A plasma generator stands on a bench in a case 182 mm wide, 276 mm high and 400 mm long, and this piece is its front and top, joined to the side panels along both edges. In front it holds a power display (cut-out 84 x 30 mm) that a standing operator must read, a 36 mm knob on a 10 mm bush, push buttons of 19 and 16 mm, a 30 mm air regulator and a pressure meter (27 x 27); on top go a 16 mm stop button and a recessed handle with a 92 x 64 opening and M3 screws at 112 x 70, by which the 10 kg case is carried. The electronics begin 90 mm behind the front, and the yearly number is 300.

Front and top are cut from one sheet of 1.21 mm DC01 steel, so no seam crosses the face that the user sees. The long edges stay plain, for welding to the side panels.

From 165 mm up, the front leans back 32° from upright and turns the display toward a standing operator. This moves the upper edge back by 111 x tan 32° = 69 mm, still ahead of the electronics. The knee is rolled to an inside radius of 60 mm and the upper edge bent to 6 mm. The knob sits at 115 mm, below the start of the curve, where the sheet is flat.

The handle's middle is 197 mm from the front, almost at half length, so the case should hang close to level. Four clinch nuts share the 98 N, 25 N each. The stop button is alone on top in front of the handle, where a hand finds it without looking.

The part in CadQuery (millimetres):

```python
"""Generator front. Front and top in one sheet, TIG welded to the sides."""

import math
import cadquery as cq

SKIN_T = 1.21
CLINCH = {3: (4.2, 6.3, 1.5), 4: (5.4, 7.9, 2)}  # self-clinching nuts: hole, body diameter, body height
BUTTON_HOLE = 19.5
STOP_HOLE = 16.5
GEN_W, GEN_L, GEN_H, GEN_KNEE, GEN_KNEE_R, GEN_LEAN, GEN_BROW_R = 182, 400, 276, 165, 60, 32, 6
GEN_DIAL = (0, 115)
GEN_MAINS = (-61, 73)
GEN_ENABLE = (-61, 31)
GEN_AIR = (0, 31)
GEN_METER = (61, 73)
GEN_DISPLAY_UP, GEN_DISPLAY_CUT, GEN_METER_CUT, GEN_STOP_Y = 80, (84, 30), (27, 27), 100
GEN_HANDLE_Y, GEN_HANDLE_CUT, GEN_HANDLE_SCREWS = 197, (92, 64), (56, 35)

LEAN = math.radians(GEN_LEAN)
GEN_BROW = (GEN_H - GEN_KNEE) * math.tan(LEAN)


def block(inset):
    """The filled space under the sheet, this far in from its outer face."""
    brow = (GEN_BROW + inset * math.tan((math.pi / 2 - LEAN) / 2), GEN_H - inset)
    knee = (inset, GEN_KNEE - inset * math.tan(LEAN / 2))
    return (
        cq.Workplane("YZ")
        .polyline([(GEN_L, GEN_H - inset), brow, knee, (inset, 0), (GEN_L, 0)])
        .close()
        .extrude(GEN_W / 2, both=True)
        .edges(cq.selectors.NearestToPointSelector((0, *brow)))
        .fillet(GEN_BROW_R + SKIN_T - inset)
        .edges(cq.selectors.NearestToPointSelector((0, *knee)))
        .fillet(GEN_KNEE_R + SKIN_T - inset)
    )


def window(plane, size, depth, radius=1):
    """The cutter for a rounded window, from the plane inward."""
    sketch = cq.Sketch().rect(*size).vertices().fillet(radius)
    return cq.Workplane(plane).placeSketch(sketch).extrude(-depth)


# the welded corners are square, not rounded
front = block(0).cut(block(SKIN_T))

for point, d in ((GEN_DIAL, 10.5), (GEN_MAINS, BUTTON_HOLE), (GEN_ENABLE, STOP_HOLE), (GEN_AIR, 30.5)):
    front = front.copyWorkplane(cq.Workplane("XZ")).pushPoints([point]).hole(d, SKIN_T)

meter = cq.Plane.named("XZ", origin=(GEN_METER[0], 0, GEN_METER[1]))
front = front.cut(window(meter, GEN_METER_CUT, SKIN_T))

slope = cq.Plane(
    origin=(0, GEN_DISPLAY_UP * math.sin(LEAN), GEN_KNEE + GEN_DISPLAY_UP * math.cos(LEAN)),
    xDir=(1, 0, 0),
    normal=(0, -math.cos(LEAN), math.sin(LEAN)),
)
front = front.cut(window(slope, GEN_DISPLAY_CUT, SKIN_T + 1))

top = cq.Workplane("XY", origin=(0, 0, GEN_H))
front = front.copyWorkplane(top).pushPoints([(0, GEN_STOP_Y)]).hole(STOP_HOLE, SKIN_T)

handle = cq.Plane.named("XY", origin=(0, GEN_HANDLE_Y, GEN_H))
front = front.cut(window(handle, GEN_HANDLE_CUT, SKIN_T, 3))
front = (
    front.copyWorkplane(cq.Workplane(handle))
    .rarray(2 * GEN_HANDLE_SCREWS[0], 2 * GEN_HANDLE_SCREWS[1], 2, 2)
    .hole(CLINCH[3][0], SKIN_T)
)

result = front
```
